Seven floor boards run out of a cat house side by side and form a perch. Something must join their free ends from below, so that a cat on one board is carried by all of them.

- The boards are 9 mm thick and 476 mm wide in all. The perch's two outer corners are rounded to 20 mm.
- Along both sides, runners 20 mm wide and 9 mm thick support the edge boards. They are 436 mm apart and stop where this part begins.
- A batten 40 mm wide and 9 mm thick will lie directly behind this part and share its load.
- Nothing may hang more than 9 mm below the boards, so that the floor, which slides out of the house with this end first, lies flat on its runners when it is out.
- Load: 150 N at the middle of the perch's edge.
- Cats jump against the edge; rain and hose water.
- 10,000 a year.

The part is a spruce strip laid across the boards, with its grain along its 476 mm length, because it has to bend between the two runners. It is 9 mm thick, level with the runners and all that the brief allows.

A load of 150 N in the middle of 436 mm gives 16.4 Nm. At 22 mm wide, the strip's section modulus is only 297 mm³, and alone it would see 55 MPa. Together with the 40 mm batten it is 837 mm³, and the stress falls to about 20 MPa, under the timber's 24 MPa.

The corners settle the width. A 20 mm radius has to fit within the strip, and 22 mm leaves 2 mm of straight end before the runners begin. Both outer corners are routed to that radius to follow the boards above, so a cat or a hand meets one smooth edge 18 mm thick.

The model, in OpenSCAD:

```openscad
// Lower nosing.

$fn = 96;

DEPTH = 520;
THICK = 20;
SIDE = DEPTH - 2 * THICK;                          // width of a side frame
FLOOR_W = SIDE - 4;
PLANK_T = 9;
LEDGE_R = 20;
NOSING = 22;

length = NOSING;
width = FLOOR_W;

// points of a quarter circle of radius r about c, counterclockwise from angle start
function quarter(c, r, start) = [
    for (i = [0 : $fn / 4])
        let (a = start + i * 360 / $fn)
        c + r * [cos(a), sin(a)]
];

linear_extrude(height = PLANK_T)
    polygon(concat(
        [[0, width / 2], [0, -width / 2]],
        quarter([length - LEDGE_R, -width / 2 + LEDGE_R], LEDGE_R, -90),
        quarter([length - LEDGE_R, width / 2 - LEDGE_R], LEDGE_R, 0)
    ));
```
